- Four of these springs draw the two plates of a vacuum gate together, so that the seal lifts off its seat before the gate slides.
- Datum: centre of the end face of an 8 mm stud that stands on the gate. The spring is held here by an M4 screw, in a blind hole 9 mm deep.
- Rear plate: the tip presses on a ledge that starts 57 mm from the datum and is 16 mm long. A second spring from the opposite end uses its other half.
- Motion: the ledge lies 1.4 mm below the stud's face with the plates together and 2.1 mm above it with them spread.
- Force: 20 mbar on the gate holds it with 67 N, so each spring must give well over 17 N.
- Room: a slot 19.4 mm wide, round-ended about the stud; 4.9 mm above the stud's face.
- 1e-10 mbar, no lubricant, bakes at 250 °C, 40,000 cycles.
- Quantity: 1,600 a year.

The force must stay well above 17 N although the ledge moves 3.5 mm, so the spring is long and soft. I estimate 27 N with the plates together and 39 N with them spread, still to be tested.

It is laser-cut from hard 301 strip, 0.91 mm thick, and bent. As fitted, the arm slopes down by 1.5° to meet the ledge. Unloaded it is bent further, and that difference gives the force. The model shows the unloaded shape: a spring made to the fitted one would not press at all with the plates together, and with only 12 N with them spread. The rate is (39 - 27) / 3.5 = 3.4 N/mm, so 27 N needs the tip 7.9 mm lower. Over the 53 mm arm that is 8.5° more, so it is bent to 10° unloaded; the force test will settle the exact angle.

- The root is 18 mm wide, which leaves 0.7 mm on each side in the slot. At the stud's edge the stress is 39 × 57 × 6 / (18 × 0.91²) = about 900 MPa, so soft strip would stay bent.
- The arm tapers to 6 mm at the tip. It then flexes about 1.2 times as far as a parallel strip for the same load at the root.
- As fitted, the tip lies 61 mm from the screw, 4 mm onto the ledge, and leaves 8 mm to the opposite spring. Unloaded, the bend draws it in to 60.2 mm.
- The 4.4 mm hole takes an M4 screw.

The model, in FreeCAD:

```python
"""Leaf spring. Screwed to a stud of the gate and bent further than it sits:
its tip presses on the rear plate's ledge with 27 to 39 N.
Drawn unloaded."""

import math

import FreeCAD as App
import Part
from FreeCAD import Vector

LEAF_T = 0.91
LEAF_W = 18
LEAF_TIP = 6
LEAF_ROOT = 8
LEAF_ARM = 53
LEAF_BEND = 10  # unloaded; 1.5 as fitted, with the plates together
LEAF_R = 4


def leaf_outline(length):
    half = [(LEAF_W / 2, 0), (LEAF_W / 2, -LEAF_ROOT - 2), (LEAF_TIP / 2, -length)]
    points = [Vector(-x, y, 0) for x, y in half] + [Vector(x, y, 0) for x, y in half[::-1]]
    sides = Part.makePolygon(points)
    head = Part.Arc(points[-1], Vector(0, LEAF_W / 2, 0), points[0]).toShape()
    hole = Part.makeCircle(2.2)
    return Part.makeFace([Part.Wire(sides.Edges + [head]), Part.Wire([hole])],
                         "Part::FaceMakerBullseye")


def bend_point(radius, angle, along=0):
    """Point on the bend, or on the straight arm that runs on from it."""
    a = math.radians(angle)
    return Vector(-LEAF_W,
                  -LEAF_ROOT - radius * math.sin(a) - along * math.cos(a),
                  -LEAF_R + radius * math.cos(a) - along * math.sin(a))


# side profile of the bent strip, wider than the leaf
r_in, r_out = LEAF_R, LEAF_R + LEAF_T
top = [Vector(-LEAF_W, LEAF_W, LEAF_T), bend_point(r_out, 0),
       bend_point(r_out, LEAF_BEND), bend_point(r_out, LEAF_BEND, LEAF_ARM + 1)]
bottom = [Vector(-LEAF_W, LEAF_W, 0), bend_point(r_in, 0),
          bend_point(r_in, LEAF_BEND), bend_point(r_in, LEAF_BEND, LEAF_ARM + 1)]
profile = Part.Wire([
    Part.makeLine(top[0], top[1]),
    Part.Arc(top[1], bend_point(r_out, LEAF_BEND / 2), top[2]).toShape(),
    Part.makeLine(top[2], top[3]),
    Part.makeLine(top[3], bottom[3]),
    Part.makeLine(bottom[3], bottom[2]),
    Part.Arc(bottom[2], bend_point(r_in, LEAF_BEND / 2), bottom[1]).toShape(),
    Part.makeLine(bottom[1], bottom[0]),
    Part.makeLine(bottom[0], top[0]),
])
strip = Part.Face(profile).extrude(Vector(2 * LEAF_W, 0, 0))

# the bend draws the tip in; in the flat it lies LEAF_ROOT + LEAF_ARM from the screw
tip = bend_point(r_in, LEAF_BEND, LEAF_ARM - r_in * math.radians(LEAF_BEND))
outline = leaf_outline(-tip.y).translated(Vector(0, 0, -LEAF_W))
leaf = strip.common(outline.extrude(Vector(0, 0, 2 * LEAF_W)))

result = leaf
Part.show(result)
```
